An actuator's end cap beats to and fro at 400 Hz, by up to 0.84 mm at full voltage; 0.96 mm is kept free for it. Flexure linkages above and below keep it straight. This part joins the cap to one linkage's moving leaf; 160 a year.

Datum: the cap's outer face, with x outward, at rest. A drive plate on the cap, x = 0 to 0.16, has a slot 1.4 mm wide and 0.2 mm high. The leaf lies from x = 0.46 to 1.06, 1.8 mm wide, and the slot reaches from 0.05 mm below its top face to 0.15 mm above. The joint must also set the distance from cap to leaf, as that fixes the linkage's rest angle.

On the way out the part passes through a frame window, 2.36 mm wide, whose top is 0.54 mm above the leaf's top face. The cap's far side is at up to 1,925 V, and the leaf conducts. The flexures bend the part at the drive plate with about 0.15 N mm, reversing.

Carbon would carry a leak from the live end into the linkage, so this is glass-fibre laminate. It is 0.1 mm thick, laser-cut flat and pressed onto the leaf as the linkage's last ply.

The head covers the whole leaf, 0.6 × 1.8 mm, for the largest bond. From it a neck 1.3 mm wide runs back through the slot, with 0.05 mm of room all round. The neck ends on the cap itself. Its length, 0.46 mm from the head, therefore sets the distance and the rest angle when the link is pushed home, and glue in the slot holds it there.

Bending at the drive plate gives 0.15 / (1.3 × 0.1² / 6) = 69 MPa, which glass laminate bears with room for fatigue. The neck is as wide as the slot allows for that reason. The inside corners at the head have 0.08 mm radii, and the neck's tip has 0.1 mm chamfers to find the slot.

The model, in OpenSCAD:

```openscad
/*
Guide link. It stops on the cap.

x runs outward, but the cap's outer face is at x = -2.11 here; z = 0 is the leaf's top face.
*/

$fn = 96;

SHEET = 0.16;
SKIN = 0.08;  // 70 um of carbon with its sheet adhesive
PLY = 0.2;  // with its sheet adhesive
FILM = 0.075;
GUIDE_LINK = 0.1;
CORNER = 0.08;  // the least inside radius that the laser leaves
ROLL_X = 8.8;  // from the robot's centre to the middle of the roll
ROLL_LENGTH = 5;
CONTACT = 0.1;  // conductive paste between the actuator's roll and each cap
LEAD_IN = 0.1;
ROLL_IN = ROLL_X - ROLL_LENGTH / 2;
ROLL_OUT = ROLL_X + ROLL_LENGTH / 2;
BASE_X = ROLL_IN - CONTACT - SHEET;
DRIVE_X = ROLL_OUT + CONTACT + SHEET;
WINDOW_LENGTH = 6.5;
POST = 0.85;
FRAME_OUT = BASE_X + WINDOW_LENGTH + POST;
HINGE_LENGTH = 1.8;
LEAF_GAP = 0.3;  // between input leaf and coupler, where the film bends little and keeps the coupler straight
COUPLER = 0.9;
LEAF = 0.6;
SPACER = 3 * PLY;  // 1.2 rad of stroke a millimetre
LAMINATE = FILM + 2 * SKIN;
CRANK = SPACER + LAMINATE;
GUIDE_X = FRAME_OUT + 0.45;
LEAF_FRONT = -COUPLER - LEAF_GAP / 2;
LEAF_END = LEAF_FRONT - LEAF;
GUIDE_LINK_WIDTH = 1.3;
MEAN = 12;  // the voltage only pushes, so the wing beats about an angle this far beyond its rest
REST = -MEAN;  // the fitting sets all linkages back alike, so that the wings beat about the cross and the films about flat

function coupler_angle(stroke) = asin(CRANK * (1 - cos(stroke)) / COUPLER);

// How far the input leaf stands out from neutral at that stroke angle.
function travel(stroke) = CRANK * sin(stroke) + COUPLER * (1 - cos(coupler_angle(stroke)));

end = DRIVE_X - GUIDE_X - travel(REST);
width = GUIDE_LINK_WIDTH;
thickness = GUIDE_LINK;

module outline() {
    // rounds the inside corners only
    offset(r = -CORNER) offset(delta = CORNER) {
        translate([LEAF_END, -HINGE_LENGTH / 2])
            square([LEAF, HINGE_LENGTH]);
        polygon([
            [end, -width / 2 + LEAD_IN],
            [end + LEAD_IN, -width / 2],
            [LEAF_FRONT, -width / 2],
            [LEAF_FRONT, width / 2],
            [end + LEAD_IN, width / 2],
            [end, width / 2 - LEAD_IN]
        ]);
    }
}

linear_extrude(height = thickness)
    outline();
```
